The cap closes the service opening of a robot joint, over its drive electronics, and comes off for repairs. Measured from the housing's top face, the opening is 94 mm in diameter, widened to 98 mm for the first 2 mm down; an O-ring of 1.5 mm section lies in that step and should be squeezed by a fifth against the cap's edge. A separate screwed ring, 94 mm in bore and 4 mm high, stands on the top face and holds the cap down. The outside should be flat and level with that ring. Expect knocks, wiping and IP54 splashes, and 4,500 pieces a year.

With 4,500 a year and only knocks to bear, moulded ABS fits. The cap is a flat disc 2.5 mm thick on a short skirt, with a rim at its foot.

The rim is 95.6 mm across. It stands on the step, and leaves 1.2 mm to the 98 mm wall, where the O-ring is squeezed from 1.5 mm. The seal works sideways, so it doesn't depend on how hard the ring's screws are tightened. The ring overlaps the rim by 0.8 mm and holds it with 0.1 mm of play.

Above the rim the crown is 93.4 mm across, 0.3 mm clear of the ring all round, and ends level with it at 4 mm.

The O-ring's grip makes the cap hard to lift. Two slots, 8 mm wide and 1 mm deep, take a screwdriver's blade. They lie in the edge of the solid disc, so they don't break through, and the ring hides them.

The part in CadQuery (millimetres):

```python
"""Large cap. Its rim stands in the housing's seat, inside an O-ring; the cap ring holds both down."""

import cadquery as cq

CAP_WALL, CAP_SKIRT, CAP_SEAT, CAP_LAP, CAP_PLAY = 2.5, 1.5, 2, 1.6, 0.6
PRY_SLOT = (8, 1, 1.2)  # width, depth and height of two slots in the cap's edge, under its ring

cap_d, ring_h, lip_d = 94, 4, 94


def chamfered(profile):
    """Corners (diameter, z) or (diameter, z, chamfer) of a half section, as points (radius, z)."""
    corners = [cq.Vector(p[0] / 2, p[1]) for p in profile]
    points = []
    for k, (p, here) in enumerate(zip(profile, corners)):
        sides = corners[k - 1], corners[(k + 1) % len(corners)]
        points += [here + (side - here).normalized() * p[2] for side in sides] if len(p) > 2 else [here]
    return [(p.x, p.y) for p in points]


crown, rim = cap_d - CAP_PLAY, lip_d + CAP_LAP
inside, ceiling = crown - 2 * CAP_SKIRT, ring_h - CAP_WALL
cap = (
    cq.Workplane("XZ")
    .polyline(chamfered([(0, ceiling), (inside - 0.2, ceiling, 0.5), (inside, -CAP_SEAT), (rim, -CAP_SEAT), (rim - 0.05, -0.1, 0.3),
                         (crown, -0.1), (crown - 0.1, ring_h, 0.3), (0, ring_h)]))
    .close()
    .revolve(360, (0, 0, 0), (0, 1, 0))
)

width, depth, height = PRY_SLOT
blade = (
    cq.Workplane("XY", origin=(0, crown / 2 - depth, ring_h - 1.2 - height))
    .box(width, cap_d, height, centered=(True, False, False))
)

result = cap.cut(blade).cut(blade.rotate((0, 0, 0), (0, 0, 1), 180))
```
